- Seals the joint between a motor's end shield and its rear cover, against dust now and water jets on a later version.
- Both faces are flat, but for two screw sinks in the shield's, 6.2 mm across, at (24.5, 42.5) and (-24.5, -42.5) mm from the axis. The cover's stops hold the faces 0.8 mm apart.
- Inside: a round pilot, 86 mm.
- Outside: a 97.6 mm square whose corners are cut away by channels reaching in to 31 mm from each centre line, with a 7 mm inner radius. In the channels the cover's face is narrower than the shield's: it runs from 43.3 to 46 mm from the axis.
- The four stops carry the cover's screws. Their inner corners lie at (±41.3, ±22.3) mm from the axis.
- The joint runs hot beside a working motor, and is opened for service.
- 10,000 a year.

With the gap fixed at 0.8 mm, the sheet's thickness sets the squeeze. I take 1 mm silicone, which gives a fifth, and it stands the heat. A flat shape like this is cut from sheet on a steel-rule die.

The bore is 86.2 mm, so it drops over the pilot and is centred by it. The outside stays 0.25 mm within the body's edge. At the corners I cut the gasket back round the stops, 1 mm clear of them. The cover's screws pass outside the seal without any holes in it.

At the stops, the 0.25 mm of the outside would be too little for them to meet metal to metal with certainty. Silicone keeps its volume, so squeezed by a fifth it spreads by a quarter: with 0.25 mm, the 3.7 mm beside a stop's corner needs 0.9 mm more, and has under 0.4 mm between pilot and stop. It can be nipped under the stop and hold the cover up. With 1 mm, the 2.7 mm left there needs 0.7 mm more, and has over 1.2 mm.

The narrowest places are at the stops' corners: 2.7 mm of sheet, 2.5 mm of it pressed. At the corner channels 3.3 mm of sheet is left and the cover presses 2.7 mm of it. Outside each screw sink, 2.95 mm is pressed.

The model, in CadQuery:

```python
"""Cover gasket."""

import cadquery as cq

BODY_SQ = 97.6
HALF = BODY_SQ / 2
CHANNEL, CHANNEL_R, SHOULDER_R = 31, 7, 4.5
COVER_PILOT_D = 86
GASKET_T = 1
GASKET_INSET = 0.25
STOP_CLEAR = 1  # room beside the stops, into which the squeezed silicone spreads
GASKET_BORE = COVER_PILOT_D + 0.2
STOP_X, STOP_Y = 41.3, 22.3  # the inner corner of the stop under each ear, which sets the gasket's squeeze

side, wall = HALF - GASKET_INSET, CHANNEL - GASKET_INSET
x, y = STOP_X - STOP_CLEAR, STOP_Y - STOP_CLEAR

# The body's outline, cut back round the four stops.
gasket = (
    cq.Workplane("XY")
    .rect(2 * wall, 2 * side)
    .extrude(GASKET_T)
    .union(cq.Workplane("XY").rect(2 * x, 2 * wall).extrude(GASKET_T))
    .union(cq.Workplane("XY").rect(2 * side, 2 * y).extrude(GASKET_T))
)

for u, v, radius in [
    (wall, side, SHOULDER_R),
    (wall, wall, CHANNEL_R),
    (x, wall, 1),
    (x, y, 0.5),
    (side, y, 0.5),
]:
    gasket = (
        gasket.edges("|Z")
        .filter(lambda e: abs(abs(e.Center().x) - u) < 0.01 and abs(abs(e.Center().y) - v) < 0.01)
        .fillet(radius)
    )

bore = cq.Workplane("XY").circle(GASKET_BORE / 2).extrude(GASKET_T)

result = gasket.cut(bore)
```
